- 1000 a year, one per switchboard. It connects the neutral to the ground bus on the supply side, ahead of the removable neutral link.
- Datum: x from the neutral bar's centreline, y rearward from the middle of the ground bus, z up from the ground bus's top face.
- Ground bus: a flat copper bar, 50.8 mm wide, with M10 bolts at x ±22.2, y 0. An earth screw sits at x -65.
- Neutral: an upright copper bar, 101.6 mm wide, with its rear face at y -75.4. M12 bolts pass through 14.3 mm holes at x ±22.2, z 93.3.
- A second pair of bolts, 44.45 mm higher, has heads 26.6 mm across on that same face.
- It carries no current in normal service, and up to 50 kA for 3 cycles of 60 Hz in a ground fault.
- Dry plant room.

Two faces at right angles have to be joined, so this is an L bent from 76.2 x 6.35 mm copper bar and tinned for the bolted joints. It is drilled after bending, so the bend's tolerance doesn't shift the holes.

The holes set the width. With M12 holes 44.45 mm apart, a 63.5 mm bar would keep only 2.4 mm of copper outside each; 76.2 mm keeps 8.7 mm.

Heat doesn't set it. Through the upper holes 302 mm² remain, so 50 kA gives 166 A/mm². In 0.05 s copper warms by 166² x 0.05 x 0.0052 = 7 K.

The foot covers the ground bus's full 50.8 mm. The upright stops 22 mm above its holes, which leaves 9 mm to the heads of the next pair of bolts. The inside bend radius is 9.5 mm, one and a half times the thickness.

CAD program (FreeCAD, mm):

```python
"""Bonding jumper. From the ground bus, where its origin is, to the supply side of the neutral."""

import FreeCAD as App
import Part
from FreeCAD import Vector

PITCH = 38.1
M10_CLEAR = 11
HIGH_LEVEL = 34 * PITCH  # top of the side rails
CHANNEL_H = 76.2
BAR_T = 6.35
BAR_R = 9.5
NEMA_PITCH = 44.45
NEMA_HOLE = 14.3
INSULATOR_H = 50
NEUTRAL_POST_Z = HIGH_LEVEL + CHANNEL_H / 2
SPACER_REACH = 160
BOND_Z = NEUTRAL_POST_Z + SPACER_REACH
GROUND_W, GROUND_Z = 50.8, HIGH_LEVEL + CHANNEL_H
JUMPER_W, JUMPER_REACH, JUMPER_RISE = 76.2, INSULATOR_H + GROUND_W / 2, BOND_Z - NEMA_PITCH / 2 - GROUND_Z - BAR_T

JUMPER = [
    Vector(0, -JUMPER_REACH, JUMPER_RISE + 22),
    Vector(0, -JUMPER_REACH, 0),
    Vector(0, GROUND_W / 2, 0),
]


def both(size, about=0):
    return about - size, about + size


def rounded(shape, corner, r):
    """The shape with the edge whose middle is at the corner rounded."""
    edges = [e for e in shape.Edges if (e.CenterOfMass - corner).Length < 1e-3]
    return shape.makeFillet(r, edges)


inside = [
    JUMPER[2] + Vector(0, 0, BAR_T),
    JUMPER[1] + Vector(0, BAR_T, BAR_T),
    JUMPER[0] + Vector(0, BAR_T, 0),
]
section = Part.Face(Part.makePolygon(JUMPER + inside + JUMPER[:1]))
part = section.translated(Vector(-JUMPER_W / 2, 0, 0)).extrude(Vector(JUMPER_W, 0, 0))
part = rounded(part, JUMPER[1], BAR_R + BAR_T)
part = rounded(part, inside[1], BAR_R)

holes = []
for x in both(NEMA_PITCH / 2):
    holes.append(Part.makeCylinder(M10_CLEAR / 2, 3 * BAR_T, Vector(x, 0, -BAR_T)))
    holes.append(Part.makeCylinder(NEMA_HOLE / 2, 3 * BAR_T,
                                   Vector(x, -JUMPER_REACH - BAR_T, JUMPER_RISE), Vector(0, 1, 0)))

result = part.cut(holes)
Part.show(result)
```
